An equipment cabinet on a forklift attachment has its front upper corner cut off at 45 degrees. We need the cover for that opening. It keeps rain off batteries or hydraulics and may be leaned on.

With y forward and z up from the cabinet's rear lower corner, the side walls' sloping edges run from (639, 679) to (925, 393) mm, about 404 mm. The walls are 2 mm sheet, 198 mm apart inside. Each has three 5.5 mm holes for the cover's screws, 160 mm apart about the middle of the sloping edge and 16 mm in from it. At the top, the lid's lip reaches about 24 mm down over the cover, 2 mm above it. At the bottom, the front wall ends 3 mm below the corner.

Water must not run down inside the front wall. The cover comes off for service, from outside. Two cabinets a machine make 40 covers a year.

Water arrives from the lid and has to leave in front of the cabinet, so the cover is one sheet without a seam across the flow. It is laser-cut from 2 mm DC01, folded twice and powder-coated.

The two long edges turn down into skirts that reach 30 mm below the top. Over the skirts it measures 197 mm, so they fit between the walls and the top is flush with the walls' edges. A full 198 mm leaves no room for paint or sealant: with 0.08 mm of powder on each of the four faces, such a cover is 0.3 mm too wide. At 197 mm, about 0.3 mm a side is left for sealant. The skirts run nearly the whole length, 396 mm, which gives sealant a continuous joint and stiffens the sheet against a leaning hand.

The sheet is 410 mm long. Its upper end lies under the lid's lip. The lower end runs about 8 mm past the corner, so water drips clear of the front wall. At the two lower corners that isn't enough: past the skirts only the flat top runs on, 4.5 mm short of each wall, and leaves an opening up to 4 mm deep behind the front wall, where water from the groove over the bend would run in. So both openings are filled with sealant, level with the top, each time the cover is fitted.

Each skirt has three 3.8 mm pilot holes, 160 mm apart and 16 mm down, for tapping screws from outside.

The part in build123d (millimetres):

```python
"""Slope. Its skirts run nearly the whole length and are bedded in sealant, which also fills the two lower corners; the lower edge drips clear of the front wall.

x runs across the cover, y down the slope and z out of its top face, from the middle of the walls' sloping edges, (782, 536) in the cabinet.
"""

from build123d import *

RIGHT = (1, 0, 0)
FRONT = (0, 1, 0)
UP = (0, 0, 1)
DOWN = (0, 0, -1)
SIDES = (1, -1)  # right, left
ON, UNDER = (Align.CENTER, Align.CENTER, Align.MIN), (Align.CENTER, Align.CENTER, Align.MAX)
PILOT = 3.8  # for tapping screws 4.8
SHEET = 2  # also its inner bend radius
CABINET_IN = 378
CABINET_OUT = 580
CABINET_W = CABINET_OUT - CABINET_IN
BEND = 2 * SHEET  # what a bend takes of a wall
SLOPE_L, SLOPE_DRIP, SLOPE_SKIRT, SLOPE_SCREW_PITCH, SLOPE_SCREW_IN = 400, 10, 30, 160, 16
SLOPE_PLAY = 1  # between the walls, both sides together, for powder and sealant


def place(at, z=UP, x=None):
    """A frame at a point. With z to the right, a sketch lies in (y, z); with z to the rear, in (x, z)."""
    return Location(Plane(Vector(*at), x_dir=x or (FRONT if abs(tuple(z)[0]) > 0.9 else RIGHT), z_dir=z))


def rounded(w, h, r, at=(0, 0)):
    with BuildSketch() as outline:
        with Locations(at):
            RectangleRounded(w, h, r)
    return outline.sketch


def holes(d, *points, way=UP, depth=None):
    """Holes whose mouths look toward way: through the piece, or so deep."""
    with Locations(*[place(point, way) for point in points]):
        if depth:
            Cylinder(d / 2, depth, align=UNDER, mode=Mode.SUBTRACT)
        else:
            Hole(d / 2)


def block(size, at=(0, 0, 0), edge=0, mode=Mode.ADD):
    """A box that stands on a point, its upright edges rounded."""
    if edge:
        extrude(Pos(*at) * rounded(size[0], size[1], edge), size[2], mode=mode)
    else:
        with Locations(at):
            Box(*size, align=ON, mode=mode)


def flange(start, end, out, rise, leg, angle=90, t=SHEET):
    """A bend and its leg. The sheet's edge runs from start to end on the face inside the bend; it ran toward out and turns toward rise."""
    with BuildSketch(Plane(Vector(*start), x_dir=out, z_dir=Vector(out).cross(Vector(rise)))) as section:
        with BuildLine():
            inner, outer = CenterArc((0, t), t, -90, angle), CenterArc((0, t), 2 * t, -90, angle)
            Line(inner @ 0, outer @ 0)
            Polyline(inner @ 1, inner @ 1 + (inner % 1) * leg, outer @ 1 + (inner % 1) * leg, outer @ 1)
        make_face()
    run = Vector(*end) - Vector(*start)
    extrude(section.sketch, run.length, dir=run.normalized())


half, skirt = (CABINET_W - SLOPE_PLAY) / 2 - SHEET - BEND, SLOPE_L / 2 - SHEET
with BuildPart() as slope:
    block((2 * half, SLOPE_L + SLOPE_DRIP, SHEET), (0, SLOPE_DRIP / 2, -SHEET))
    for side in SIDES:
        flange((side * half, -skirt, -SHEET), (side * half, skirt, -SHEET), (side, 0, 0), DOWN, SLOPE_SKIRT - BEND)
    holes(PILOT, *[(0, k * SLOPE_SCREW_PITCH, -SLOPE_SCREW_IN) for k in (-1, 0, 1)], way=RIGHT)

result = slope.part
```
